The D-shaped handle of a hand rivet setter needs a comfortable covering on its legs and back bar. The user's palm, about 85 mm wide, pushes the bar with up to 250 N; the fingers pull it back to open the tool.

The frame beneath is painted cast aluminium. Take the handle's rivet as datum, y running back, heights shared equally about the middle plane.

- Legs: centred 46 mm either side at y = 24.5, splaying outward by 9.5 degrees; 4.5 mm wide, 21 high.
- Back bar: bowed backward on a 169 mm radius, its middle at y = 63; 16 mm wide, 21 high. Top and bottom each have a channel, 11.5 mm wide at the grip's surface and 98 mm long over its round ends, that leaves a 5.5 mm web.
- Ahead of y = 26 the frame is 6.5 mm wide and 23 high; ahead of y = 24 it stays bare.

The covering must not creep or peel, in oil, dust and cold. 10,000 a year.

A sleeve can't be slipped over a closed D, so I mould TPE straight onto the painted frame. It wraps both legs and the bar completely and lines the channels, so it is held by shape as well as by adhesion.

Over most of the frame the skin is 2 mm thick. That makes the legs 8.5 mm wide, the bar 20 mm, and the whole grip 25 mm high. On 85 x 25 mm of bar, 250 N presses the palm with 0.12 MPa.

Left solid, the bar's channels would hold TPE almost 10 mm thick, which would cool slowly and sink. So the grip has its own flutes there, 6.5 mm deep and 8 mm wide at the top, and the skin over the web is 3.25 mm.

At the front the grip starts at y = 24.5. It laps 1.5 mm over the thicker frame and ends in a 1 mm step, so there is no thin edge to peel. Edges are rounded for the hand, and the sides have draft.

The model, in FreeCAD:

```python
"""Grip."""

from math import cos, degrees, radians, sin, sqrt, tan

import FreeCAD as App
import Part
from FreeCAD import Vector

DRAFT = 1.5
FRAME_H, WINDOW_Y = 11.5, 12.5
LEG_X, LEG_W, LEG_SPLAY, LEG_KNEE, CROOK_Y = 46, 8.5, 9.5, 48, 46
GRIP_Y, GRIP_BACK, BAR_Y, BAR_W, BAR_R = 24.5, 69.5, 63, 20, 169
FLUTE_L, FLUTE_W = 83, 8
FLUTE_DEEP = 6.5
FLUTE_SLOPE = 10
LIP, LIP_L, SKIN, WEB = 1, 1.5, 2, 5.5
GRIP_H = FRAME_H + LIP

ORIGIN = Vector(0, 0, 0)
X, Y, Z = Vector(1, 0, 0), Vector(0, 1, 0), Vector(0, 0, 1)
BAR_CENTRE = Vector(0, BAR_Y - BAR_R, 0)


def leg_x(y):
    return LEG_X + (y - GRIP_Y) * tan(radians(LEG_SPLAY))


def bend(centre, radius, start, end):
    """Three points of the arc between two unit directions from its centre."""
    return (
        centre + start * radius,
        centre + (start + end).normalize() * radius,
        centre + end * radius,
    )


def top_face(shape):
    return max(shape.Faces, key=lambda f: f.CenterOfMass.z)


def d_plan(inset, drawn):
    """The plan of the legs and back bar, that much inside the grip's outline, with every side drawn in."""
    splay = radians(LEG_SPLAY)
    across, upward = Vector(cos(splay), -sin(splay), 0), Vector(sin(splay), cos(splay), 0)
    side, back, bow = LEG_W / 2 - inset, GRIP_BACK - inset - drawn, BAR_R + BAR_W / 2 - inset - drawn
    knee_x, knee_y = leg_x(LEG_KNEE) + side - drawn, LEG_KNEE + drawn * tan(splay / 2)
    end, half = GRIP_Y + drawn, side - drawn / cos(splay)

    radius = 30 + drawn
    ear_y = back + radius
    ear_x = sqrt((bow + radius) ** 2 - (ear_y - BAR_CENTRE.y) ** 2)
    ear_centre = Vector(ear_x, ear_y, 0)
    ear = bend(ear_centre, radius, (BAR_CENTRE - ear_centre).normalize(), Vector(0, -1, 0))

    radius = 5 - inset - drawn
    corner = bend(Vector(knee_x - radius, back - radius, 0), radius, Y, X)

    radius = 30 - drawn
    knee = bend(Vector(knee_x - radius, knee_y + radius * tan(splay / 2), 0), radius, X, across)

    # The crook is where the leg's inner side meets the arch under the back bar
    x, y = leg_x(CROOK_Y + inset) - side, CROOK_Y + inset
    rise = BAR_Y - BAR_W / 2 + inset - y
    arch = (x**2 + rise**2) / (2 * rise)
    centre = y + rise - arch
    radius = 1.5 + inset + drawn
    away = x * cos(splay) - (y - centre) * sin(splay) + drawn - radius
    along = sqrt((arch + drawn - radius) ** 2 - away**2)
    from_arch = across * away + upward * along
    crook_centre = Vector(0, centre, 0) + from_arch
    crook = bend(crook_centre, radius, across, from_arch.normalize())

    outer, inner = Vector(leg_x(end) + half, end, 0), Vector(leg_x(end) - half, end, 0)
    right = [
        ear,
        (ear[2], corner[0]),
        corner,
        (corner[2], knee[0]),
        knee,
        (knee[2], outer),
        (outer, inner),
        (inner, crook[0]),
        crook,
    ]
    left = [tuple(Vector(-p.x, p.y, 0) for p in reversed(points)) for points in reversed(right)]
    under_bar = (crook[2], Vector(0, centre + arch + drawn, 0), left[0][0])
    over_bar = (left[-1][-1], Vector(0, BAR_CENTRE.y + bow, 0), ear[0])

    edges = []
    for points in right + [under_bar] + left + [over_bar]:
        if len(points) == 3:
            edges.append(Part.Arc(*points).toShape())
        else:
            edges.append(Part.makeLine(*points))
    return Part.Wire(edges)


def d_ring(inset, height, edge):
    """The upper half of the handle's legs and back bar, that much inside the grip's outline."""
    foot = d_plan(inset, 0)
    top = d_plan(inset, height * tan(radians(DRAFT))).translated(Vector(0, 0, height))
    ring = Part.makeLoft([foot, top], True, True)
    return ring.makeFillet(edge, [e for e in top_face(ring).Edges if e.CenterOfMass.y > GRIP_Y + 1])


def flute(length, width, floor, radius):
    """A channel along the back bar, that wide at the grip's top, down to z = floor."""
    span = degrees(length / BAR_R)
    top = GRIP_H + 1
    rim, foot = (width / 2 + (z - GRIP_H) * tan(radians(FLUTE_SLOPE)) for z in (top, floor))
    profile = Part.Face(Part.makePolygon([
        Vector(0, BAR_Y - foot, floor),
        Vector(0, BAR_Y + foot, floor),
        Vector(0, BAR_Y + rim, top),
        Vector(0, BAR_Y - rim, top),
        Vector(0, BAR_Y - foot, floor),
    ]))
    channel = profile.rotated(BAR_CENTRE, Z, -span / 2).revolve(BAR_CENTRE, Z, span)
    for turn in (1, -1):
        end = Part.makeCone(foot, rim, top - floor, Vector(0, BAR_Y, floor), Z, 180)
        end = end.rotated(Vector(0, BAR_Y, 0), Z, turn * 90).rotated(BAR_CENTRE, Z, turn * span / 2)
        channel = channel.fuse(end)
    channel = channel.removeSplitter()
    bottom = min(channel.Faces, key=lambda f: f.CenterOfMass.z)
    return channel.makeFillet(radius, bottom.Edges)


def handle_frame():
    """The part of the handle's frame that the grip covers."""
    side, end = LEG_W / 2 - LIP, GRIP_Y + LIP_L
    sections = []
    for z in (0, FRAME_H):
        drawn = z * tan(radians(DRAFT))
        half = side - drawn / cos(radians(LEG_SPLAY))
        near, far = WINDOW_Y + drawn, end - drawn
        points = [
            Vector(leg_x(near) + half, near, z),
            Vector(leg_x(far) + half, far, z),
            Vector(leg_x(far) - half, far, z),
            Vector(leg_x(near) - half, near, z),
        ]
        sections.append(Part.makePolygon(points + points[:1]))
    leg = Part.makeLoft(sections, True, True)
    leg = leg.makeFillet(1.5, [e for e in top_face(leg).Edges if e.BoundBox.YLength > 1])

    # Under the grip: thinner legs and a back bar of H section
    frame = d_ring(SKIN, GRIP_H - SKIN, 1)
    frame = frame.cut(flute(FLUTE_L + 2 * SKIN, FLUTE_W + 2 * SKIN - 0.5, WEB / 2, 1.5))
    frame = frame.fuse(leg).fuse(leg.mirror(ORIGIN, X))
    return frame.fuse(frame.mirror(ORIGIN, Z))


def grip_outside():
    grip = d_ring(0, GRIP_H, 2.5).cut(flute(FLUTE_L, FLUTE_W, GRIP_H - FLUTE_DEEP, 2.5))
    rim = min(top_face(grip).Wires, key=lambda w: w.Length)
    grip = grip.makeFillet(2, rim.Edges)
    return grip.fuse(grip.mirror(ORIGIN, Z))


result = grip_outside().cut(handle_frame())
Part.show(result)
```
